Needed: 300 a year of the part that closes the outlet valve of a hand pump from above, inside its oil tank. Heights in mm from the top of its copper washer, on the valve's axis.

- The washer is 14 across and lies on a port M10 x 1 that ends at -11.
- Below, a 6 mm steel ball rests on its seat with its top at -20.8. It may lift 1 to 1.5, and this part must stop it.
- A light spring, 4.8 outside and 4.2 inside, holds the ball down. It needs its upper seat at -9 and must be kept upright.
- Oil at 40 MPa fills the valve under the washer.
- Neighbouring valves stand 17 in front and 24 behind.
- The tank's cover is 48.5 above. The valve must be serviceable with a socket.

One turned piece does three jobs: it plugs the port, seats the spring and stops the ball. A pin 3.5 across runs down to -19.5, which lets the ball lift 1.26. The pin stands inside the spring with 0.35 to spare all round, so the spring can't lean. The threaded shank ends at -9, and its end face is the spring's seat.

The oil pushes up with 40 MPa × 78.5 mm² = 3.1 kN. The weakest section is the groove at the thread's shoulder, 8.4 across, at 57 MPa. C45 is strong enough without hardening, since the ball only taps the pin.

A collar 14 across and 2.5 thick covers the whole washer. The 12 mm hexagon above it leaves space for a socket between the neighbours. The head is 8.5 high in all.

The part in CadQuery (millimetres):

```python
"""Outlet plug. Its pin guides the spring and limits the ball's lift."""

from math import cos, radians
import cadquery as cq

EDGE = 0.5  # chamfer
PORT_PITCH = 1
RUN_OUT = {0.75: 1, 1: 1.5, 1.5: 2.5, 2: 4}  # by pitch: length of the groove in which a thread ends
UNDER_ROOT = {0.75: 0.6, 1: 0.8, 1.5: 1.15, 2: 1.5}  # by pitch: depth of that groove, and the chamfer at the tip
PORT_M = 10
PORT_SHANK = 9
WASHER_D = 14
VALVE_HEX = 12
VALVE_CROWN = 0.8
VALVE_COLLAR_T = 2.5
OUTLET_HEAD_H = 8.5
OUTLET_PIN_D = 3.5
OUTLET_PIN_L = 19.5


def threaded_shank(m, pitch, length):
    """A shank down from z = 0, with a chamfer at the thread's tip and the groove in which it ends at its shoulder."""
    groove = (
        cq.Workplane("XY")
        .circle(m / 2)
        .circle(m / 2 - UNDER_ROOT[pitch])
        .extrude(-RUN_OUT[pitch])
    )
    return (
        cq.Workplane("XY")
        .circle(m / 2)
        .extrude(-length)
        .faces("<Z")
        .edges()
        .chamfer(UNDER_ROOT[pitch])
        .cut(groove)
    )


def collared_head(height):
    """A hexagon on the collar of DIN 3852-1 form A, which covers the whole copper washer."""
    hexagon = cq.Workplane("XY").polygon(6, VALVE_HEX / cos(radians(30))).extrude(height)
    collar = cq.Workplane("XY").circle(WASHER_D / 2).extrude(VALVE_COLLAR_T)
    return (
        cq.Workplane("XY")
        .circle(WASHER_D / 2)
        .extrude(height)
        .faces(">Z")
        .edges()
        .chamfer(VALVE_CROWN)
        .intersect(hexagon)
        .union(collar)
    )


pin = (
    cq.Workplane("XY", origin=(0, 0, -OUTLET_PIN_L))
    .circle(OUTLET_PIN_D / 2)
    .extrude(OUTLET_PIN_L - PORT_SHANK)
    .faces("<Z")
    .edges()
    .chamfer(EDGE)
)

result = (
    threaded_shank(PORT_M, PORT_PITCH, PORT_SHANK)
    .union(collared_head(OUTLET_HEAD_H))
    .union(pin)
)
```
